A battery hatch on a survey boat's deck needs a raised rim that its lid can be screwed down to, again and again, over a sponge seal. The deck is 4 mm ASA with an opening of 200 × 380 mm, corners 15 mm, through which a shelf 194 mm wide must pass. From the opening's centre, eight M5 × 16 screws come down at 108 mm to each side (at 0 and ±168 mm along) and on the centreline at ±198 mm. They first pass 4 mm of lid and 3.4 mm of squeezed seal. The lid's skirt leaves 240 × 420 mm inside it and reaches 18 mm below the lid's underside; it must not quite touch the deck. Expect spray, sun and 24 rims a year.

Threads cut in the 4 mm deck would soon strip, so the rim has to be thick enough for metal ones. The screws have 16 − 4 − 3.4 = 8.6 mm left below the seal, which suits stainless inserts 8 mm long. With a 15 mm plate the skirt stops 0.4 mm above the deck, the screw tips end 6.4 mm above it, and the opening's edge stands clear of water lying there.

I cut the ring from ASA plate, the deck's own material: it bonds to the deck and expands with it. Its inner edge is flush with the opening, so nothing catches the shelf. The ring is 16 mm wide, which leaves 5 mm of plastic on each side of a 6 mm insert hole and gives the seal a flat seat of the same width. Outside it measures 232 × 412 mm, 4 mm clear of the skirt all round. The insert holes go right through for simple drilling, and the bonded deck closes them.

The model, in build123d:

```python
"""Hatch frame."""

from build123d import *

DOWN = (Align.CENTER, Align.CENTER, Align.MAX)


def grid(xs, ys, on=Location()):
    return [on * Pos(x, y) for x in xs for y in ys]


def pm(v):
    return (-v, v)


HATCH_SIZE = (250, 430)
HATCH_R, HATCH_IN, HATCH_RIM, FRAME_T = 40, 9, 16, 15
INSERT_D = 6


def holes(places, d, depth, over=1):
    """Cuts a hole into the part being built at each place, against its z."""
    with Locations(*[p * Pos(0, 0, over) for p in places]):
        Cylinder(d / 2, depth + over, align=DOWN, mode=Mode.SUBTRACT)


def hatch_plan(size, inset):
    with BuildSketch() as plan:
        RectangleRounded(size[0] - 2 * inset, size[1] - 2 * inset, HATCH_R - inset)
    return plan.sketch.face()


def hatch_screws(size):
    x, y = (v / 2 - HATCH_IN - HATCH_RIM / 2 for v in size)
    count = round(size[1] / 150)
    return grid(pm(x), [(y - 30) * (2 * k / (count - 1) - 1) for k in range(count)]) + grid([0], pm(y))


size = HATCH_SIZE
t = FRAME_T
d = INSERT_D

with BuildPart() as part:
    with BuildSketch():
        add(hatch_plan(size, HATCH_IN))
        add(hatch_plan(size, HATCH_IN + HATCH_RIM), mode=Mode.SUBTRACT)
    extrude(amount=t)
    holes([p * Pos(0, 0, t) for p in hatch_screws(size)], d, t)

result = part.part
```
